- Passes one motor's torque to two belts that push a pair of telescopic arms, which must stay in step.
- Positions along the shaft, from the fork's middle: motor pulley at +42 mm, arm pulleys at ±272.2 mm. All have 12 mm bores.
- Each pulley is fixed by a 4 mm spring pin through its hub, at +27 and ±259.7 mm.
- Three ball bearings of 12 mm bore sit at about +63 and ±282 mm.
- Covers leave room to ±295 mm.
- Torque: 8.1 N·m rated, half to each arm. The motor belt pulls sideways with about 600 N.
- Pulleys and bearings are slid on from the ends, and the shaft must come out for service.
- One per robot, 1,000 a year.

Everything on the shaft has the same bore and goes on from the ends, so it is a plain 12 mm bar without shoulders. It is 574 mm long, which reaches through the outer bearings and stays inside the covers. Grinding over the whole length gives each part the same push fit.

The weakest section is the cross hole at +27 mm. The belt's 600 N, carried by all three bearings, bends it there with 4.9 N·m. A 4 mm hole leaves a section modulus of about 74 mm³, so the stress is 67 MPa. It reverses with every turn and about doubles at the hole's edge, to some 135 MPa. C45 is chosen for that: it endures over 200 MPa.

The pins of the two arm pulleys lie 233 and 287 mm from the drive pin. With 4 N·m each, the difference in twist moves the belts apart by only 0.02 mm. Ends are faced and chamfered 0.5 mm, the holes cross-drilled, the surface blackened.

CAD program (FreeCAD, mm):

```python
"""Reach shaft."""

import FreeCAD as App
import Part
from FreeCAD import Vector

T5 = 4.76
X, Y = Vector(1, 0, 0), Vector(0, 1, 0)
SMALL_W = 13
SMALL_HUB = 12
WIDE_W = 18
REACH_SHAFT_D = 12
REACH_SHAFT_L = 574
REACH_BELT_Y = 42
MINI_STACK = 16
BELT_OFF = MINI_STACK / 2
FIXED_OUT = 285
FIXED_IN = FIXED_OUT - T5


def pin_height(width):
    """The cross pin lies in the middle of a pulley's hub."""
    return (width + SMALL_HUB) / 2


REACH_PULLEYS = [(REACH_BELT_Y, -1, WIDE_W), (FIXED_IN - BELT_OFF, -1, SMALL_W), (BELT_OFF - FIXED_IN, 1, SMALL_W)]  # y, the way its hub points, width

shaft = Part.makeCylinder(REACH_SHAFT_D / 2, REACH_SHAFT_L, Vector(0, -REACH_SHAFT_L / 2, 0), Y)
shaft = shaft.makeChamfer(0.5, [e for e in shaft.Edges if isinstance(e.Curve, Part.Circle)])
pins = [Part.makeCylinder(4 / 2, 20, Vector(-10, y + way * pin_height(width), 0), X) for y, way, width in REACH_PULLEYS]
shaft = shaft.cut(pins)

result = shaft
Part.show(result)
```
